Part wanted: a retainer that stops a hollow-shaft gearbox from creeping off its shaft.

Take the outer end face of the gearbox's hollow sleeve as zero. The sleeve is 60 mm outside and 40 mm in the bore, with a keyway that reaches 23.3 mm from the axis. The solid shaft inside ends 2 mm below zero and has a central M10 thread, 22 mm deep. The sleeve's far end rests on a shoulder of the shaft.

The heavier gearmotor weighs 38 kg. Its weight acts along the shaft, 370 N, when the drive is stood on end for handling. In service there is hardly any thrust. Everything turns at up to 190 rpm in damp air. It must come off with ordinary tools. Each machine has two such drives, so 24 a year.

A disc under one central screw is enough. It must bear on the sleeve and not on the shaft; the 2 mm gap between them sees to that.

I part it from 55 mm bright 304 bar, drilled 11 mm for the M10 screw. The diameter stays inside the 60 mm sleeve, so nothing sticks out while it turns, and it covers the keyway, so the key can't wander out either.

It is 5 mm thick. 370 N act on a 12 mm lever from the screw head's edge to the sleeve's bore: 4,400 N mm. Round the 16 mm head the section modulus is about 209 mm³, which gives 21 MPa. The screw should be locked with adhesive and only snugged, since full M10 preload would dish the disc into the gap. The outer edge has a 1 mm chamfer for the fingers.

CAD program (OpenSCAD, mm):

```openscad
// Gearbox cap.

$fn = 192;

SERVO_CAP_D = 55;
CAP_T = 5;
HOLE_D = 11;
CHAMFER = 1;
eps = 0.01;

d = SERVO_CAP_D;

difference() {
    rotate_extrude()
        polygon([
            [0, 0],
            [d / 2, 0],
            [d / 2, CAP_T - CHAMFER],
            [d / 2 - CHAMFER, CAP_T],
            [0, CAP_T]
        ]);

    translate([0, 0, -eps])
        cylinder(d = HOLE_D, h = CAP_T + 2 * eps);
}
```
